A camera with its tube and ring, about 2 kg with the centre of mass 80 mm behind the ring, hangs on this part at the upper left of a microscope, and its height must be settable by 5 mm down and 3 mm up. Measure from the tube's axis, down a line that slopes 45 degrees towards the instrument's middle: an upright plate has M6 threads 68 and 137.5 mm down the line and 47 mm below it, and the ring offers a flat 33 mm below the line with M5 threads at 16 mm each way, in a plane 11.5 mm in front of the plate. A second tube, 50 mm in diameter, crosses the line at 107.5 mm and needs 5 mm of clearance at every setting; 40 a year, indoors.

Since only the height is to be set, the two M6 slots stand upright, although the bar itself slopes at 45 degrees. Each gives 8 mm of travel. Their counterbores are slots too, so the heads stay sunk throughout.

The bar is 30 x 23 x 182 mm, milled from 6061-T6 and anodised. Its inner side lies on the ring's flat, 33 mm from the line, and so passes 8 mm from the second tube, or 8 - 3 x 0.707 = 5.9 mm at the highest setting. Its 23 mm thickness puts the two M5 screws in the middle, 11.5 mm in front of the plate.

The camera's overhang gives 2 x 9.81 x 0.08 = 1.6 N m. Over the 68 mm to the nearer slot this tilts the camera by roughly 0.05 mrad, a steady error that alignment takes out.

The model, in FreeCAD:

```python
"""Left strut. z runs up the sloping line, and the camera tube's axis crosses it at x = 0, z = 273.5. Below the line is -x, and the plate's front face is y = 129.
True upright lies midway between +x and +z, so the upright slots slope at 45 degrees here."""

from math import cos, radians, sin
import FreeCAD as App
import Part
from FreeCAD import Vector

PITCH = {2: 0.4, 2.5: 0.45, 3: 0.5, 4: 0.7, 5: 0.8, 6: 1}
CLEARANCE = {2: 2.4, 2.5: 2.9, 3: 3.4, 4: 4.5, 5: 5.5, 6: 6.6}
COUNTERBORE = {2: 4.4, 2.5: 5.2, 3: 6.5, 4: 8.2, 5: 9.5, 6: 11}
M6_SINK = 7
PLATE_FRONT = 129
STRUT_T, STRUT_SIDE, STRUT_ENDS, STRUT_SCREWS, STRUT_LINE = 23, (-63, -33), (122, 304), (136, 205.5), -47
CAMERA_SETTING = (-5, 3)  # how far the struts' slots let a camera down and up; with the focus on the coverslip it stands 2.6 down
RING_SCREW = 16
RING_SINK = 7.5
ARM_ANGLE = 45
FOLD_AT = 273.5


def slot(start, end, width, depth):
    """A round-ended slot between two centres, running toward +y."""
    along = (end - start).normalize() * (width / 2)
    across = along.cross(Vector(0, 1, 0))
    outline = Part.Wire([
        Part.LineSegment(start + across, end + across).toShape(),
        Part.Arc(end + across, end + along, end - across).toShape(),
        Part.LineSegment(end - across, start - across).toShape(),
        Part.Arc(start - across, start - along, start + across).toShape(),
    ])
    return Part.Face(outline).extrude(Vector(0, depth, 0))


def drill(places, d, depth):
    """Holes that run toward +x from their mouths."""
    return [Part.makeCylinder(d / 2, depth, place, Vector(1, 0, 0)) for place in places]


def tap(places, m, depth):
    """A blind thread, drilled two pitches deeper."""
    pitch = PITCH[m]
    return drill(places, m, depth) + drill(places, m - pitch, depth + 2 * pitch)


def counterbore(places, m, sink, depth):
    return drill(places, CLEARANCE[m], depth) + drill(places, COUNTERBORE[m], sink)


RING_Y = PLATE_FRONT - STRUT_T / 2

strut_ring_holes = [Vector(STRUT_SIDE[0], RING_Y, FOLD_AT + z) for z in (-RING_SCREW, RING_SCREW)]

face, angle = PLATE_FRONT - STRUT_T, radians(ARM_ANGLE)
width, length = STRUT_SIDE[1] - STRUT_SIDE[0], STRUT_ENDS[1] - STRUT_ENDS[0]

bar = Part.makeBox(width, STRUT_T, length, Vector(STRUT_SIDE[0], face, STRUT_ENDS[0]))
bar = bar.makeFillet(9, [e for e in bar.Edges if abs(e.BoundBox.YLength - STRUT_T) < 0.01])

holes = []
for along in STRUT_SCREWS:
    ends = [Vector(STRUT_LINE - rise * sin(angle), face, along - rise * cos(angle)) for rise in CAMERA_SETTING]
    holes.append(slot(*ends, CLEARANCE[6], STRUT_T))
    holes.append(slot(*ends, COUNTERBORE[6], M6_SINK))
holes += counterbore(strut_ring_holes, 5, RING_SINK, width)
holes += tap([Vector(STRUT_SIDE[0], RING_Y, FOLD_AT)], 4, 8)

for hole in holes:
    bar = bar.cut(hole)

result = bar
Part.show(result)
```
